People brush past a walking robot's lower leg. Its outer wall is a milled plate with screw heads and a pin head flush in its face, and this part covers them. It carries no load.

Positions are from the knee axis, on the plate's outer face:
- The plate is round at the knee, 73 mm in radius, then 72 mm wide, and ends 468 mm below in a blunt point.
- To hide: eight screw heads on a 65 mm circle round the knee, and a 26 mm pin head 425 mm below.
- To leave reachable: four M5 countersunk heads, 11.2 mm across, 24 mm to each side at 92 and 217 mm below.
- M3 threads in the plate: 50 mm ahead and behind at 32 mm above and below; on the middle line at 146, 160 and 453 mm below.

100 a year. One piece should fit either leg.

With no load to carry, a flat sheet is enough. It is 2 mm thick because an M3 countersink is about 1.7 mm deep, so the heads end flush and nothing catches a sleeve.

The outline repeats the plate's own, so the two edges read as one. The printed covers in front and behind lie level with the plate's face, so this rim stands 2 mm above them, and its outer edge is broken to let a sleeve slide over. Four 12 mm holes stand round the M5 heads, which can then be turned with the cover in place. The knee screws and the ankle pin stay hidden until its seven screws are out.

The shape is the same front and rear, so the piece turns round for the other leg.

5052 sheet is cut by laser, holes and outline in one pass, then drilled and countersunk. At 541 mm it is too long for the shop's tumbling, so the edges of the outer face are broken in the mill before anodising.

CAD program (build123d, mm):

```python
"""Shank skin."""

import math
from collections import namedtuple
from functools import cache
from build123d import *

SHANK = 425
KNEE_R = 73
LEG_OUT = 39
SHANK_TIP = -45
SHANK_SCREW_Y = 24
SHANK_SCREW_Z = (-92, -217)
SIDE_Y = 36
SKIN_T = 2
CUT = Mode.SUBTRACT


def grid(us, vs):
    return [(u, v) for u in us for v in vs]


def both(u):
    return -u, u


def outline(*corners):
    """A face through corners (u, v) or (u, v, radius)."""
    points, runs = [Vector(*c[:2]) for c in corners], []
    for k, (corner, p) in enumerate(zip(corners, points)):
        a, b = (points[k - 1] - p).normalized(), (points[(k + 1) % len(points)] - p).normalized()
        half, r = math.radians(a.get_angle(b)) / 2, corner[2] if len(corner) > 2 else 0
        runs.append([p + a * (r / math.tan(half)), p + (a + b).normalized() * (r / math.sin(half) - r), p + b * (r / math.tan(half))] if r else [p])
    edges = [Edge.make_three_point_arc(*run) for run in runs if len(run) == 3]
    edges += [Edge.make_line(a[-1], b[0]) for a, b in zip(runs, runs[1:] + runs[:1]) if (a[-1] - b[0]).length > 1e-5]
    face = Face(Wire(edges))
    return face if face.normal_at().Z > 0 else -face


def disc(r, at=(0, 0)):
    return Face(Wire.make_circle(r, Plane(origin=at)))


def prism(face, axis, a, b):
    """The face, drawn in (y, z), (x, z) or (x, y), from a to b along the axis "x", "y" or "z"."""
    a, b = sorted((a, b))
    plane = {"x": Plane.YZ.offset(a), "y": Plane.XZ.offset(-b), "z": Plane.XY.offset(a)}[axis]
    solids = [Solid.extrude(plane * f, plane.z_dir * (b - a)) for f in face.faces()]
    return solids[0] if len(solids) == 1 else Compound(solids)


def along_x(face, a, b, mode=Mode.ADD):
    add(prism(face, "x", a, b), mode=mode)


def facing(way, at=(0, 0, 0)):
    """A place whose z points the way named."""
    return Pos(*at) * {"+z": Rot(), "-z": Rot(180, 0, 0), "+y": Rot(-90, 0, 0), "-y": Rot(90, 0, 0), "+x": Rot(90, 90, 0), "-x": Rot(90, -90, 0)}[way]


def profile(*corners):
    """A section through corners (radius, z). A third number rounds that corner; a negative one chamfers it."""
    points = []
    for k, c in enumerate(corners):
        if len(c) > 2 and c[2] < 0:
            for near in (corners[k - 1], corners[(k + 1) % len(corners)]):
                step = -c[2] / math.dist(c[:2], near[:2])
                points.append((c[0] + (near[0] - c[0]) * step, c[1] + (near[1] - c[1]) * step))
        else:
            points.append(c)
    return outline(*points)


def revolved(*corners):
    return Solid.revolve(Plane.XZ * profile(*corners), 360, Axis.Z)


SUNK = "ISO10642"
CLEARANCE = {2.5: 2.9, 2.9: 3.4, 3: 3.4, 4: 4.5, 5: 5.5, 6: 6.6, 8: 9}
COUNTERBORE = {2.5: 5.5, 2.9: 6.5, 3: 6.5, 4: 8, 5: 10, 6: 11, 8: 15}
Screws = namedtuple("Screws", "norm d length grip seats")


def spot(way, height, at):
    """A place at that height along the way's axis; at gives the two other coordinates."""
    xyz = list(at)
    xyz.insert("xyz".index(way[1]), height)
    return facing(way, xyz)


def screws(norm, d, length, grip, way, height, spots):
    """A set of screws whose heads look that way and bear at that height. grip: how much they pass before the thread begins."""
    return Screws(norm, d, length, grip, [spot(way, height, at) for at in spots])


def cut_at(s, *corners):
    hole = revolved(*corners)
    add([place * hole for place in s.seats], mode=CUT)


def clearance(s, well=0, past=0, wider=0):
    """Clearance holes with their countersinks; well: how deep the head is sunk."""
    r, head = (CLEARANCE[s.d] + wider) / 2, 1.12 * s.d if s.norm == SUNK else COUNTERBORE[s.d] / 2
    mouth = [(0, well), (head + well, well)] if s.norm == SUNK else [(0, well), (head, well), (head, 0)] if well else [(0, 0)]
    cut_at(s, *mouth, (r, r - head if s.norm == SUNK else 0), (r, -s.grip - past), (0, -s.grip - past))


SPARE_Z = (-146, -160)
SKIN = screws(SUNK, 3, 8, SKIN_T, "+x", LEG_OUT + SKIN_T, [*grid(both(50), both(32)), *grid([0], (*SPARE_Z, -SHANK - 28))])


@cache
def knee_plate_outline():
    with BuildSketch() as s:
        add([disc(KNEE_R), outline((-SIDE_Y, 0), (-SIDE_Y, -SHANK + SHANK_TIP + 10, 12), (0, -SHANK + SHANK_TIP - 2, 80), (SIDE_Y, -SHANK + SHANK_TIP + 10, 12), (SIDE_Y, 0))])
        fillet([v for v in s.vertices() if abs(abs(v.X) - SIDE_Y) < 0.01 and v.Y > -100], 16)
    return s.sketch


def shank_skin_outline():
    return knee_plate_outline().cut(*(disc(6, at) for at in grid(both(SHANK_SCREW_Y), SHANK_SCREW_Z))).face()


@cache
def make_shank_skin():
    """Covers the knee's screws and the ankle's pin. The origin is on the knee axis: x outward, y to the rear, z up. The plate's outer face is at x = 39."""
    with BuildPart() as p:
        along_x(shank_skin_outline(), LEG_OUT, LEG_OUT + SKIN_T)
        clearance(SKIN)
    return p.part


result = make_shank_skin()
```
